- Holds a small electrical unit under the edge of a cart: a warning beacon at two places, a mains inlet at the third.
- Datum: the girder flange's edge, x = 0. The skirt's inner face is at x = 141. Both are weldable steel, with their lower edges level.
- The unit hangs from the bracket's underside, its centre at x = 97.
- Its foot is 4 thick, with two 5.5 mm holes 104 apart, square to x. M5 x 12 screws go in from below; there is no access for a nut above.
- Loads: 0.3 kg of unit, and about 200 N when a mains plug is pulled.
- Dry hall with grinding dust.
- 180 a year.

With no reach from above, the plate itself must hold the thread. At 12 mm it takes all 8 mm of screw that remain above the unit's 4 mm foot, and the screw's end stays inside. The load would allow far thinner steel.

The plate is 141 long, so it bridges from flange to skirt and is welded at both ends. Its width of 130 leaves 13 mm from each hole's centre to the edge. The two M5 threads lie 97 mm from the girder's end, at 52 mm either side of the centre line.

Beacon and inlet share the hole pattern, so one piece serves all three places. It is laser-cut from S235, then drilled and tapped flat, before welding makes it awkward to reach.

The model, in FreeCAD:

```python
"""Lamp bracket. Here x = 0 is the plate's middle, 70.5 from the girder flange's edge, and +x points to the skirt; the underside is at z = 0."""

import FreeCAD as App
import Part
from FreeCAD import Vector

SIDES = (-1, 1)
DECK_W = 1800
LIP = 12
SKIRT_T = 12
SKIRT_X = DECK_W / 2 - LIP - SKIRT_T
GIRDER_X = 595
GIRDER_W = 280
LAMP_X = 832
BRACKET_W, BRACKET_T, LAMP_EARS = 130, 12, 104
BRACKET_L = SKIRT_X - GIRDER_X - GIRDER_W / 2
LAMP_HOLES = [(LAMP_X - SKIRT_X + BRACKET_L / 2, s * LAMP_EARS / 2) for s in SIDES]


def tapped_plate(length, width, t, holes, thread):
    plate = Part.makeBox(length, width, t, Vector(-length / 2, -width / 2, 0))
    drills = [Part.makeCylinder(thread / 2, t + 2, Vector(x, y, -1)) for x, y in holes]
    return plate.cut(drills)


def make_lamp_bracket():
    return tapped_plate(BRACKET_L, BRACKET_W, BRACKET_T, LAMP_HOLES, 5)


result = make_lamp_bracket()
Part.show(result)
```
